- The upright of a welding table's leg. The table has no bars between its legs.
- Datum: underside of the leg's top flange. A foot plate closes the leg 557 mm below it.
- Inside the lower end stands an M24 nut, 36 mm across flats and 21.5 mm high. A screwed stem rises through it on the axis.
- Washers 20 mm across lie under the flange, centred 50 mm from the axis both ways; keep clear of them.
- Load: 10.5 kN down the axis.
- Side push: 125 N at the floor, 0.68 m below the flange's upper face. One leg may have to take all 500 N.
- The table top should sway by less than 2 mm.
- 1,200 a year.

Stiffness comes first, because nothing else braces the table. An 80 x 80 x 4 mm hollow section bends only about 0.05 mm under 125 N at the end of a 670 mm cantilever, which leaves nearly all the sway allowance to the joints.

Stress is then low: 10,500 N over 1,188 mm² is 9 MPa. Even with the whole 500 N on one leg, 340 Nm adds only 12 MPa. Plain S235 is enough.

The 72 mm bore takes the nut, 42 mm across its corners, with room for a bead round it. Outside, the tube's rounded corners stay 6.6 mm clear of the washers.

It is stock section, sawn square at 557 mm, with no holes or machining. Both ends are welded to their plates in a jig, and the leg is powder coated.

The model, in build123d:

```python
"""Leg tube. It stands on the foot plate at z = 0; the brief's datum, the flange's underside, is at z = TUBE_L."""

from build123d import *

TUBE, TUBE_R, TUBE_L = 80, 6, 557  # EN 10210 hollow section
TUBE_WALL = 4

with BuildPart() as tube:
    with BuildSketch():
        RectangleRounded(TUBE, TUBE, TUBE_R)
        offset(amount=-TUBE_WALL, mode=Mode.SUBTRACT)
    extrude(amount=TUBE_L)

result = tube.part
```
